Fill the 3 mm gap between the two metal plates of an exoskeleton's left foot, so that the upper one is supported and the force sensors in the gap stay free.

Positions are from the foot's centre line and the ankle axis. The upper plate reaches 228 mm ahead and 72 behind, and about 58 to each side. The sensors are films, 30 mm across, centred 165 ahead and 28 behind on the centre line. Each carries a 20 mm puck that must move freely. Film and puck together are 3.4 mm high, 0.4 more than the gap, so that the upper plate bears on the puck first. Their thin leads start at the facing edges of the films, meet 50 ahead, and leave together over the outer edge.

Two cloth flaps also lie in the gap. They are 64 wide, centred 92 ahead, and run outward from 14 mm either side of the centre line.

A 100 kg patient stands on it, in a clinic. We build 100 a year.

Rubber sheet of 3 mm fills the gap exactly and gives a little under the foot. It is cut flat and glued down, with no mould to pay for.

The outline is the upper plate's. Each sensor gets a 32 mm window, 1 mm clear of its film all round, which leaves 6 mm round the puck, so it moves without rubbing on the mat. The puck stands 0.4 mm above the mat and is pressed first. Once it is down to the mat's level, the mat shares the load, so the sensors read only a part of the patient's weight. A 10 mm channel joins the windows along the centre line, and a 12 mm branch leads out 50 mm ahead of the ankle. The leads lie in these and are not pinched.

Notches 65 mm wide make room for the cloth flaps and stop 13 mm from the centre line. With the channel between them, two 8 mm strips remain. The wire branch cuts the outer one off from the heel, so the inner strip alone keeps the mat in one piece. That is enough, as it only has to hold until the mat is glued.

The part in CadQuery (millimetres):

```python
"""Left sensor mat. The foot's centre line is at x = -78, with +x outward; the ankle axis is at y = 0, with -y ahead; the mat lies on the lower plate at z = 0."""

import math
import cadquery as cq

SENSOR_T = 3
FOOT_X = -78
FOOT_FRONT = [(-18, -165, 90), (-42, -228, 38), (-122, -228, 42), (-138, -160, 90), (-122, -60, 150), (-124, 72, 42)]
INSOLE = [(-33, -70, 100), *FOOT_FRONT, (-33, 72, 42)]
FORCE_SENSORS = [(FOOT_X, -165), (FOOT_X, 28)]
FORCE_SENSOR_D = 30
FOOT_WIRE_Y = -50
BINDING_Y = -92
BINDING_W = 64
BINDING_ROOT = 14


def sketch(corners):
    """An outline with rounded corners."""
    spots, arcs = [cq.Vector(c[0], c[1], 0) for c in corners], []
    for k, (here, corner) in enumerate(zip(spots, corners)):
        r = corner[2] if len(corner) > 2 else 0
        if not r:
            arcs.append((here,))
            continue
        back = (spots[k - 1] - here).normalized()
        on = (spots[(k + 1) % len(spots)] - here).normalized()
        half = back.getAngle(on) / 2
        reach = r / math.tan(half)
        middle = here + (back + on).normalized() * (r / math.sin(half) - r)
        arcs.append((here + back * reach, middle, here + on * reach))

    last = arcs[-1][-1]
    wire = cq.Workplane("XY").moveTo(last.x, last.y)
    for arc in arcs:
        if (arc[0] - last).Length > 1e-6:
            wire = wire.lineTo(arc[0].x, arc[0].y)
        if len(arc) == 3:
            wire = wire.threePointArc((arc[1].x, arc[1].y), (arc[2].x, arc[2].y))
        last = arc[-1]
    return wire.close()


def flap_notches(root):
    return (
        cq.Workplane("XY")
        .pushPoints([(FOOT_X + side * (root + 40), BINDING_Y) for side in (-1, 1)])
        .rect(80, BINDING_W + 1)
        .extrude(SENSOR_T)
        .edges("|Z")
        .fillet(2)
    )


def make_left_sensor_mat():
    """Rubber between the two plates of the foot, with windows for the force sensors and a way for their wires"""
    (_, toe), (_, heel) = FORCE_SENSORS
    windows = cq.Workplane("XY").pushPoints(FORCE_SENSORS).circle((FORCE_SENSOR_D + 2) / 2).extrude(SENSOR_T)
    wire_way = sketch([
        (FOOT_X - 5, toe),
        (FOOT_X + 5, toe),
        (FOOT_X + 5, FOOT_WIRE_Y - 6, 8),
        (0, FOOT_WIRE_Y - 6),
        (0, FOOT_WIRE_Y + 6),
        (FOOT_X + 5, FOOT_WIRE_Y + 6, 8),
        (FOOT_X + 5, heel),
        (FOOT_X - 5, heel),
    ]).extrude(SENSOR_T)
    return (
        sketch(INSOLE)
        .extrude(SENSOR_T)
        .cut(windows)
        .cut(wire_way)
        .cut(flap_notches(BINDING_ROOT - 1))
    )


result = make_left_sensor_mat()
```
